Rainwater must be kept out of a drone's tail bay, between a flat aluminium deck and a thin plastic cover that is taken off for service.

Datum: the deck's upper face, on the middle plane, below the front outer face of the cover's rim; x points to the tail.

- The rim is 2 mm wide and ends 2 mm above the deck. Its outer face runs through (0, ±143), (161, ±143) and (167, ±50), with corners rounded to 8 mm.
- The deck is open between x = 14 and 148, y = ±128. Keep this opening free.
- The deck's outer edge runs through (154, ±146), (164, ±136) and (170, ±50); along the sides it lies at y = ±146 or further out.
- The seal must stay on the deck when the cover comes off.
- Rain, drift and rinsing, to IPX4; 5 to 40 °C.
- 300 a year.

A thin formed rim is never quite flat, so the seal has to be soft. Closed-cell foam 3 mm thick is squeezed to the 2 mm gap, by a third, which takes up the rim's waves without bending the cover.

The strip is one closed ring, because a joint would be the first place to leak. It is 8 mm wide, which leaves 3 mm on either side of the 2 mm rim along the straight runs, for a cover that is put on slightly askew. Its rear corners are cut off along the deck's edge, which leaves only 0.3 mm outside the rim's rounded ones; a cover that sits 1 mm askew there still has 1.3 mm of its rim's width on the foam. The strip's inner edge stays clear of the deck's opening.

The foam is self-adhesive and so stays on the deck. It is laser-cut from sheet, which needs no die for 300 a year.

The model, in FreeCAD:

```python
"""Rear gasket. Foam under the cover's rim. The brief's datum lies at x = 180 here; z = 0 is the deck's upper face"""

import math

import FreeCAD as App
import Part
from FreeCAD import Vector

BAY_Y = 146
TAIL_PLAN = ((334, BAY_Y), (344, 136), (350, 50))
GASKET_T = 3
GASKET_W = 8


def outline(points, radius, inset=0):
    """A convex polygon with its corners rounded, then moved inwards by inset."""
    points = [Vector(x, y, 0) for x, y in points]
    arcs = []
    for i, corner in enumerate(points):
        back = (points[i - 1] - corner).normalize()
        ahead = (points[(i + 1) % len(points)] - corner).normalize()
        inward = (back + ahead).normalize()
        half = back.getAngle(ahead) / 2
        centre = corner + inward * (radius / math.sin(half))
        reach = radius / math.tan(half)
        scale = (radius - inset) / radius
        start = centre + (corner + back * reach - centre) * scale
        middle = centre - inward * (radius - inset)
        end = centre + (corner + ahead * reach - centre) * scale
        arcs.append((start, middle, end))

    edges = []
    for i, (start, middle, end) in enumerate(arcs):
        edges.append(Part.Arc(start, middle, end).toShape())
        edges.append(Part.LineSegment(end, arcs[(i + 1) % len(arcs)][0]).toShape())
    return Part.Face(Part.Wire(edges))


def both_sides(half):
    return [*half, *[(x, -y) for x, y in reversed(half)]]


plan = both_sides([(177, BAY_Y), *TAIL_PLAN])
rim = outline(plan, GASKET_W + 2).extrude(Vector(0, 0, GASKET_T))
opening = outline(plan, GASKET_W + 2, GASKET_W).extrude(Vector(0, 0, GASKET_T))

result = rim.cut(opening)
Part.show(result)
```
